This conductor joins a circuit board to a varistor's solder pad, and must let go when the varistor overheats. Set zero at the varistor's middle on the board's face, z off the board.

- Board: 1.6 thick, with a soldering slot 8.8 × 0.8 at y -25.
- Housing: a seat 8.6 wide at y -20, z 10.3, to rest on. The lid is at z 15.8.
- Joint: y 8 to 13, with the solder's top at z 8.0. It melts at 138 °C.
- Slider: a blade under the strip, top at z 9.5, ending in a 45° wedge from (y 6.5, z 9.5) to (y 7, z 9). It pushes forwards with 5.1 N. Once the solder melts, it has to lift the strip 1.5 mm and pass below.

It carries surges of 40 kA, 20,000 A²s, in rooms of up to 40 °C, without softening the joint. We build 3,000 a year.

The strip has to conduct like a busbar and flex like a spring. Phosphor bronze does both; it is stamped, formed and tinned for soldering.

The section is 8 × 0.5 mm. Its 4 mm² warms by about 50 K in the largest surge (20,000 A²s × 0.13 µΩm ÷ (4 mm²)² ÷ 3.3 J/cm³K), so from 40 °C the joint stays well under 138 °C. Lifting it 1.5 mm takes about 1.3 N (3EI/L³ over 32 mm). The wedge gives about 2.7 N at a friction of 0.3.

One leg stands in the board and projects 1.9 mm for soldering. The strip then runs level over the seat, 0.8 mm above the blade, and drops at 45° so that the wedge bears flat on it. The foot ends with the joint at y 13. Inside bend radii are 1 mm, twice the thickness.

The part in OpenSCAD (millimetres):

```openscad
// Contact strip. Stands in the board, bridges the slider, and ramps down at 45 degrees over its wedge to the solder pad.

$fn = 96;

BEND_R = 1;
PIN_END = -3.5;
PAD = [10, 5];
PAD_Y = 10.5;
PAD_TOP = 7.8;
PREFORM_T = 0.2;
ROOM = 38;
POCKET = 7;
WALL = 1.5;
BLADE_T = 1;
TRIP = 12;
DECK = POCKET + WALL;
BLADE_FRONT = ROOM / 2 - TRIP;
STRIP_W = 8;
STRIP_T = 0.5;
STRIP_RISE = 2.3;
STRIP_ROOT = -25;
STRIP_FOOT = PAD_TOP + PREFORM_T;

function heading(from, to) = atan2(to[1] - from[1], to[0] - from[0]);
function along(a) = [cos(a), sin(a)];
function left(a) = [-sin(a), cos(a)];
function reversed(list) = [for (i = [len(list) - 1 : -1 : 0]) list[i]];

// One face of the sheet, at a distance d to the left of its middle line.
// The middle line bends at radius r.
function face(points, d, r) =
    let (last = len(points) - 1)
    concat(
        [points[0] + d * left(heading(points[0], points[1]))],
        [for (i = [1 : last - 1])
            let (
                way_in = heading(points[i - 1], points[i]),
                turn = heading(points[i], points[i + 1]) - way_in,
                setback = r * tan(abs(turn) / 2),
                bend = sign(turn) * r,
                centre = points[i] - setback * along(way_in) + bend * left(way_in),
                steps = ceil($fn * abs(turn) / 360)
            )
            for (k = [0 : steps])
                centre + (d - bend) * left(way_in + turn * k / steps)],
        [points[last] + d * left(heading(points[last - 1], points[last]))]
    );

// Section of sheet that is folded along a middle line.
module bent(points, t, r = BEND_R) {
    polygon(concat(
        face(points, t / 2, r + t / 2),
        reversed(face(points, -t / 2, r + t / 2))
    ));
}

foot = STRIP_FOOT + STRIP_T / 2;
knee = BLADE_FRONT + DECK + BLADE_T / 2 - foot + STRIP_T / 2 / cos(45);
line = [
    [STRIP_ROOT, PIN_END],
    [STRIP_ROOT, foot + STRIP_RISE],
    [knee - STRIP_RISE, foot + STRIP_RISE],
    [knee, foot],
    [PAD_Y + PAD[1] / 2, foot]
];

module strip() {
    rotate([90, 0, 90])
        linear_extrude(height = STRIP_W, center = true)
            bent(line, STRIP_T);
}

strip();
```
